Two belts run along the far side of a robot's wrist, and this cover keeps dust and spatter off them. Origin on the tilt axis, in the joint face; X toward the forearm, Z outward; mm.

- M5 threads at (−63, 0), (0, ±63), (112, ±63) and (188, ±46).
- Pulleys: up to 50 across, at X 0, 110 and 167.5.
- Rollers: 46 across, at (52, −28) and (50, 30.5). Everything stays below Z 44.
- A gear block's flange stands 5 high: radius 32 round X 110 and 167.5, and four lugs of radius 6 at X 126 and 152, Y ±37, whose M5 screw heads end 10 high.
- Round the origin, a bearing's outer ring, 86 to 100 across, lies flush with the joint face. The cover must hold it down.
- Belts are checked by taking the cover off.
- 100 a year.

The belts need a deep, closed hood with a flat flange, and its outline follows pulleys and rollers. That is a sand casting in A356: a 6 mm flange and a hood with walls of about 4.5 mm, drafted 1.5 degrees and rounded at its top edge by 8 mm.

The inside is 46 mm deep, 2 mm above the highest piece. Round the tilt axis the opening is 94 mm across. On the half away from the forearm, the flange therefore overlaps the bearing's outer ring by 3 mm and holds it down, with no clamp plate of its own.

The gear block's flange would foul the cast edge, so a pocket 5.5 mm deep is milled for it, 0.5 mm clear all round. Joint face, pocket and seven plain holes are made in one holding, because all are reached from the back.

The screw heads bear on the cast skin. That saves a second holding, but their grip should be checked on the first covers.

CAD program (CadQuery, mm):

```python
"""Belt cover."""

import math
import cadquery as cq

CLEARANCE = {3: 3.4, 4: 4.5, 5: 5.5, 6: 6.6, 8: 9, 10: 11, 12: 13.5, 16: 17.5}
LEAD = 0.5  # lead-in chamfer
STOCK = 3  # on the machined faces of castings


def polar(r, angle, centre=(0, 0)):
    return centre[0] + r * math.cos(math.radians(angle)), centre[1] + r * math.sin(math.radians(angle))


def four(u, v, centre=(0, 0)):
    return [(centre[0] + a * u, centre[1] + b * v) for a, b in ((1, 1), (-1, 1), (-1, -1), (1, -1))]


def grown(circles, by):
    return [(u, v, r + by) for u, v, r in circles]


def outline(circles, z=0):
    """The wire of a string drawn anticlockwise round circles of (u, v, radius)."""
    runs = []
    for (u0, v0, r0), (u1, v1, r1) in zip(circles, circles[1:] + circles[:1]):
        out = math.degrees(math.atan2(v1 - v0, u1 - u0) - math.acos((r0 - r1) / math.hypot(u1 - u0, v1 - v0)))
        runs.append((polar(r0, out, (u0, v0)), polar(r1, out, (u1, v1))))
    string = cq.Workplane("XY", origin=(0, 0, z)).moveTo(*runs[0][0])
    for (_, b), (c, _) in zip(runs, runs[1:] + runs[:1]):
        string = string.lineTo(*b).tangentArcPoint(c, relative=False)
    return string.close()


def pad(circles, z, height, edge, draft):
    """A boss that rises from z, with draft and a rounded top edge."""
    return outline(circles, z).extrude(height, taper=draft).faces(">Z").edges().fillet(edge)


WRIST_BACK = 204
WRIST_FAR = 85
CROSS_5, CROSS_6 = 167.5, 110  # between centres, HTD 480-5M and 365-5M
WIDE_PULLEY = 20
OUTER_PULLEY = 107
BLOCK_TOP = WRIST_FAR + 5
FAR_CHEEK_R = 70
BLOCK_R = 27
BLOCK_LAND = 5
BLOCK_LUGS = [(x, y, 6) for x, y in four(13, 37, (139, 0))]
BLOCK_FLANGE = [*BLOCK_LUGS[:2], (CROSS_6, 0, BLOCK_R + BLOCK_LAND), *BLOCK_LUGS[2:], (CROSS_5, 0, BLOCK_R + BLOCK_LAND)]
BELT_COVER_BOLTS = [(-63, 0), (0, 63), (0, -63), (112, 63), (112, -63), (188, 46), (188, -46)]
BELT_ROOM = [(0, 0, 47), (52, -31, 27), (146, -17, 30), (CROSS_5, 0, 31), (146, 17, 30), (52, 31, 27)]  # its rim holds down the outer ring of the bearing round the origin

ROOM_TOP = OUTER_PULLEY + WIDE_PULLEY + 4 - WRIST_FAR

flange = pad([(0, 0, FAR_CHEEK_R), (112, -56, 14), (WRIST_BACK - 16, -45, 16), (WRIST_BACK - 16, 45, 16), (112, 56, 14)], -STOCK, 6 + STOCK, 1.5, 2)
hood = pad(grown(BELT_ROOM, 4.5), 4, ROOM_TOP, 8, 1.5)
room = pad(BELT_ROOM, -STOCK, ROOM_TOP + STOCK, 4, 1.5)
cover = flange.union(hood).cut(room)

# joint face
cover = cover.cut(cq.Workplane("XY").center(WRIST_BACK / 2, 0).rect(400, 400).extrude(-STOCK))

# room of the block's flange
cover = cover.cut(outline(grown(BLOCK_FLANGE, LEAD)).extrude(BLOCK_TOP - WRIST_FAR + LEAD))

# clearance holes
cover = cover.cut(cq.Workplane("XY").pushPoints(BELT_COVER_BOLTS).circle(CLEARANCE[5] / 2).extrude(6 + STOCK))

result = cover
```
